On a two-blade folding propeller this plate holds the upper ends of the blade pins. Measured from the shaft's axis, the 6 mm pins stand at 36.5 mm on both sides and rise 4.75 mm above the plate's seat. The seat is the top of a rib on the hub, 44 x 18 mm, with M4 threads at 18 mm on both sides. Beside the rib, 9.25 mm down, lie four M3 screws with 5.5 mm heads at (±9, ±12); a driver must reach them with the plate in place. Under it, an 18 mm shim round each pin needs a flat backing. At 6,200 rpm each blade pulls 2.6 kN outward, half of it through this plate. It spins outdoors, and 6,000 are made a year.

The two pulls balance through the plate, so it is a tie bar with 1.3 kN in it. I mill it from 6061-T6 in two set-ups, because the pin sockets must match the hub's spacing.

The ends are discs of 24 mm, which back the shims fully. Between them the waist narrows to 18 mm, so its edge stays 0.25 mm clear of the screw heads and the driver goes straight down. A rib 14 mm wide brings the middle to 6 mm thick, while the rim is 3.5 mm to save spinning mass. At the M4 holes about 70 mm² remain: 19 MPa.

The pin sockets are blind, 6.05 mm wide and 5.15 mm deep. The pins can't work out upward, and 0.4 mm over their ends lets the plate seat. The 4.5 mm bolt holes leave the locating to the pins.

The model, in CadQuery:

```python
"""Hub plate."""

import cadquery as cq

M4_CLEAR = 4.5
LEAD_IN = 0.5
HUB_W = 24
HUB_SPINE = (44, 18, 4)
HUB_TOP_T = 6
HUB_STEP = (3.5, 14)  # the top plate's rim, and the width of the rib on it
HUB_BOLT_X = 18
BLADE_PIVOT_X = 36.5
PIN_D = 6
PIN_L = 18
PIN_SEAT = 4
ROOT_T = 6
SHIM_T, ROOT_PLAY = 1.5, 0.25  # the root lies between two acetal shims, and stays free when it is damp and warm
SPINE_H = 2 * SHIM_T + ROOT_T + ROOT_PLAY

HUB_PINS, HUB_BOLTS = [(BLADE_PIVOT_X, 0), (-BLADE_PIVOT_X, 0)], [(HUB_BOLT_X, 0), (-HUB_BOLT_X, 0)]
PIN_SOCKET = PIN_L - PIN_SEAT - SPINE_H + 0.4


def holes(points, d, depth):
    return cq.Workplane("XY").pushPoints(points).circle(d / 2).extrude(depth)


def hub_plate():
    """The plate, whose waist leaves the driver a way to the hub's screws, and its rib."""
    x = BLADE_PIVOT_X - 1
    plan = (
        cq.Workplane("XY")
        .rect(2 * BLADE_PIVOT_X, HUB_SPINE[1])
        .extrude(HUB_STEP[0])
        .union(holes(HUB_PINS, HUB_W, HUB_STEP[0]))
        .edges("|Z")
        .edges(cq.selectors.BoxSelector((-x, -HUB_W, -1), (x, HUB_W, HUB_TOP_T)))
        .fillet(14)
    )
    rib = (
        cq.Workplane("XY")
        .slot2D(2 * BLADE_PIVOT_X + HUB_STEP[1], HUB_STEP[1])
        .extrude(HUB_TOP_T)
        .faces(">Z")
        .chamfer(2 * LEAD_IN)
    )
    return plan.union(rib)


result = (
    hub_plate()
    .cut(holes(HUB_BOLTS, M4_CLEAR, HUB_TOP_T))
    .cut(holes(HUB_PINS, PIN_D + 0.05, PIN_SOCKET))
)
```
